- The moving output of a micro linear servo: a screw drives it, it pushes a wire rod and carries a position contact.
- Datum: the screw's axis, under the rod; y along travel, z up; mm.
- Screw: M1.6 x 0.35, stainless, oiled.
- Rod: 0.7 wire, crosswise at z 2.9.
- Tunnel: 3.6 wide at z -2.3, narrowing 1 degree a side; roof from z 1.5 to 2.2 with a slot 1.25 wide, 19.2 long. The slider enters from below.
- Stops: shoulders 18.4 apart, either side of a central gap of 2.1. Needed between them: a 9.1 stroke plus 1.6 of overrun at each end.
- Contact: 0.08 strip, top at z -1.45; two 0.7 holes at y -1.2 and 1.2; its tips reach y 2.7.
- 3.2 N at the rod; 12 N against a stop.
- 100,000 yearly.

Travel sets the nut's length. Stops 18.4 mm apart, less 12.3 mm of stroke and overrun, leave 6.1 mm. I take 5.8 mm, because the rod pulls 2.9 mm above the screw and a long nut cocks less. The nut runs on behind the tab and so covers the contact's tips before they meet a stop.

Acetal slides well on steel, moulds to this size and can be tapped, so the slider needs no separate nut. At 12 N the thread's shear is under 1 MPa.

- **Tab:** 1.05 mm thick, 0.1 mm clear on each side of the slot, which keeps the slider from turning. Its 0.8 mm hole takes the wire; 3.2 N bears on it at 4.4 MPa.
- **Nut:** 2.8 mm wide, leaving 0.6 mm beside the thread. The screw's entry is countersunk.
- **Foot:** 3.3 mm wide, running between the walls.
- **Studs:** two of 0.6 mm, heat-staked to 1.2 mm heads over the contact.

CAD program (CadQuery, mm):

```python
"""Slider."""

import cadquery as cq

THREAD_D = 1.6
TAB_L, TAB_T, TAB_TOP, TAB_R, TAB_EDGE_R = 4.9, 1.05, 3.85, 0.8, 0.2
LINK_D, LINK_Z = 0.8, 2.9
NUT_L, NUT_W, NUT_TOP, NUT_R = 5.8, 2.8, 1.3, 0.4  # the nut runs on behind the tab, against cocking and over the wiper's tips
NUT_FRONT = -TAB_L / 2
NUT_MOUTH_D = 1.9
FOOT_W, FOOT_T, FOOT_Z = 3.3, 0.8, -1.45
STUD_D, STUD_PITCH, STAKE_D, STAKE_H = 0.6, 2.4, 1.2, 0.2
WIPER_T = 0.08

# tab with its linkage hole
tab = (
    cq.Workplane("XY")
    .box(TAB_T, TAB_L, TAB_TOP, centered=(True, True, False))
    .edges("|X and >Z")
    .fillet(TAB_R)
    .faces("<X or >X")
    .edges("not <Z")
    .fillet(TAB_EDGE_R)
    .cut(cq.Workplane("YZ").center(0, LINK_Z).circle(LINK_D / 2).extrude(TAB_T, both=True))
)

# nut and stepped foot
nut = (
    cq.Workplane("XY", origin=(0, NUT_FRONT, FOOT_Z))
    .box(NUT_W, NUT_L, NUT_TOP - FOOT_Z, centered=(True, False, False))
    .edges("|Y and >Z")
    .fillet(NUT_R)
)
foot = cq.Workplane("XY", origin=(0, NUT_FRONT, FOOT_Z)).box(
    FOOT_W, NUT_L, FOOT_T, centered=(True, False, False)
)
slider = (
    tab.union(nut)
    .union(foot)
    .copyWorkplane(cq.Workplane("XZ", origin=(0, NUT_FRONT, 0)))
    .cskHole(THREAD_D, NUT_MOUTH_D, 90)
)

# studs for the wiper
studs = (
    cq.Workplane("XY", origin=(0, 0, FOOT_Z))
    .rarray(1, STUD_PITCH, 1, 2)
    .circle(STUD_D / 2)
    .extrude(-WIPER_T)
)
stakes = (
    cq.Workplane("XY", origin=(0, 0, FOOT_Z - WIPER_T))
    .rarray(1, STUD_PITCH, 1, 2)
    .circle(STAKE_D / 2)
    .extrude(-STAKE_H)
)

result = slider.union(studs).union(stakes)
```
